Ball modules of a coding toy join port to port. This piece links two of them, mechanically and electrically. 80,000 a year.

Both ports are alike, their faces 2 mm apart. From each face:
- an 18 mm rim round a 12.0 mm bore, 4.8 mm deep, opening 0.6 degrees toward the mouth;
- eight grooves, 2.1 mm wide, out to 6.9 mm radius;
- the mouths of bore and grooves broken by 0.45 mm a side, 0.5 mm deep;
- behind the bore, a shoulder and a 14.4 mm relief;
- at 6.9 mm depth, a board with contacts at radii 0, 2.4, 3.5 and 4.6 mm.

Four double-ended spring pins, 1.4 mm barrels, 15.8 mm working length, do the contacting.

The joint carries a crane's upper works: 0.2 N m of twist, a standing tilt of 0.13 N m, and 0.56 N m if the hook snags. It must not rock. Children plug and unplug it by hand, at any of the eight angles.

Rocking is the main enemy, so each end is a cone with the port's own 0.6 degrees, about 0.02 mm larger than the bore. A flange 17.5 mm wide and 2 mm thick sets the gap.

Two keys, 2.07 mm wide, slide in opposite grooves. If they took all the twist, each would carry 0.2 / 0.0128 = 16 N.

Square to the keys, two sprung arms end in 0.35 mm barbs behind the port's shoulder, with 0.25 mm of room so that they always click. Their 45 degree backs let a child pull the plug out. Standing tilt pulls a barb with about 9 N, a snag with nearly 40 N; that must be tested.

A 3.3 mm web holds the pins in one row at 0, 2.4, -3.5 and 4.6 mm, so each meets its own ring at every angle.

Polycarbonate is tough enough for thin arms. It is injection moulded, parted on the flange, with two slides under the barbs. Roots are rounded by 0.5 mm.

CAD program (CadQuery, mm):

```python
"""Plug. The origin is the middle of the flange, so the ports' faces lie at z = 1 and z = -1."""

import math
import cadquery as cq

M = 8  # the toy's grid; here only an ample size for cuts and blanks
DRAFT = 0.6
LEAN = math.tan(math.radians(DRAFT))
PLAY = 0.1  # the slits stop this far short of the flange
RIB_R = 0.4
PORT_BORE = 12
GROOVE_W = 2.1
GROOVE_R = 6.9
PORT_L = 4.8
PORT_LEAD = 0.5
PLUG_FLANGE, PLUG_FLANGE_T = 17.5, 2
PLUG_GRIP, KEY_PLAY = 0.02, 0.03  # a plug's cone is so much larger than the port's, so that it doesn't rock; its keys slide in their grooves
PLUG_D, PLUG_WALL, PLUG_L, PLUG_BARB, PLUG_ARM = PORT_BORE + PLUG_GRIP, 1, 6.4, 0.35, 5.2
SNAP_ROOM = 0.25  # from a port's shoulder to the foot of the barbs, when the flange is home
PLUG_CATCH, PLUG_ROOT_R, PLUG_WEB, PLUG_SLIT = PORT_L + SNAP_ROOM, PORT_LEAD, 3.3, 1.1
CONTACTS = {"SDA": 0, "SCL": 2.4, "VBUS": -3.5, "GND": 4.6}  # spring pins across the plug
CONTACT_D = 1.4


def turned(*points):
    """A solid of revolution about z, from the (radius, z) points of its section."""
    return cq.Workplane("XZ").polyline(points).close().revolve(360, (0, 0, 0), (0, 1, 0))


def plug_end():
    """The part of a plug that enters a port, from z = 0 up. Its cone seats snugly, and the two keys on x keep it from turning."""
    r, catch, key_r, key_w = PLUG_D / 2, PLUG_CATCH, GROOVE_R - 0.1, (GROOVE_W - KEY_PLAY) / 2

    # the keys run on to the nose, where they back the outer contacts, and lead into their grooves
    flank = [(key_w, 0), (key_w - (PLUG_L - 0.6) * LEAN, PLUG_L - 0.6), (key_w - 0.3, PLUG_L)]
    keys = (
        cq.Workplane("YZ")
        .polyline(flank + [(-y, z) for y, z in reversed(flank)])
        .close()
        .extrude(M, both=True)
        .intersect(turned((0, 0), (key_r, 0), (key_r - (PLUG_L - 0.6) * LEAN, PLUG_L - 0.6), (key_r - 0.4, PLUG_L), (0, PLUG_L)))
    )

    barbs = turned(
        (r - 0.5, catch),
        (r, catch),
        (r + PLUG_BARB, catch + PLUG_BARB),
        (r + PLUG_BARB, catch + 0.5),
        (r - 0.25, PLUG_L),
        (r - 0.5, PLUG_L),
    ).intersect(cq.Workplane("XY").box(PLUG_ARM, 2 * PLUG_D, 2 * PLUG_L))

    # hollows on each side of the web that holds the contacts
    mouths = (
        cq.Sketch()
        .circle(r - PLUG_WALL)
        .rect(2 * PLUG_D, PLUG_WEB, mode="s")
        .vertices()
        .fillet(PLUG_ROOT_R + 0.2)
    )
    hollows = (
        cq.Workplane(cq.Plane((0, 0, PLUG_L), (1, 0, 0), (0, 0, -1)))
        .placeSketch(mouths)
        .extrude(PLUG_L, taper=DRAFT)
        .faces("<Z")
        .edges()
        .fillet(PLUG_ROOT_R)
    )

    # the slits free the barbs' arms, and end round
    slit_x, top = (PLUG_ARM + 1) / 2, PLUG_SLIT / 2
    bottom = top - (PLUG_L - PLAY) * LEAN
    slits = (
        cq.Workplane("XZ")
        .workplane(offset=-M)
        .polyline([(slit_x - bottom, PLAY), (slit_x + bottom, PLAY), (slit_x + top, PLUG_L), (slit_x - top, PLUG_L)])
        .close()
        .extrude(2 * M)
        .edges("|Y and <Z")
        .fillet(RIB_R)
        .mirror("YZ", union=True)
        .cut(cq.Workplane("XY").box(2 * M, PLUG_WEB + 3 * PLUG_ROOT_R, 2 * M))
    )

    return (
        cq.Workplane("XY")
        .circle(M)
        .extrude(-PLUG_FLANGE_T / 2)
        .union(turned((0, 0), (r + catch * LEAN, 0), (r, catch), (r - 0.25, PLUG_L), (0, PLUG_L)))
        .union(barbs)
        .union(keys)
        # the edges round all that stands on the flange
        .edges(cq.selectors.BoxSelector((-7.5, -7.5, -0.05), (7.5, 7.5, 0.05), boundingbox=True))
        .fillet(PLUG_ROOT_R)
        .cut(hollows)
        .cut(slits)
    )


end = plug_end().translate((0, 0, PLUG_FLANGE_T / 2))
plug = (
    cq.Workplane("XY")
    .cylinder(PLUG_FLANGE_T, PLUG_FLANGE / 2)
    .edges("%CIRCLE")
    .chamfer(0.4)
    .union(end)
    .union(end.rotate((0, 0, 0), (1, 0, 0), 180))
)

# the contacts' holes are straight in the flange and widen by the draft toward both ends
hole_r, flange_z = CONTACT_D / 2 - 0.01, PLUG_FLANGE_T / 2
wide_r = hole_r + LEAN * (M - flange_z)
contact = turned((0, -M), (wide_r, -M), (hole_r, -flange_z), (hole_r, flange_z), (wide_r, M), (0, M))
for x in CONTACTS.values():
    plug = plug.cut(contact.translate((x, 0, 0)))

result = plug
```
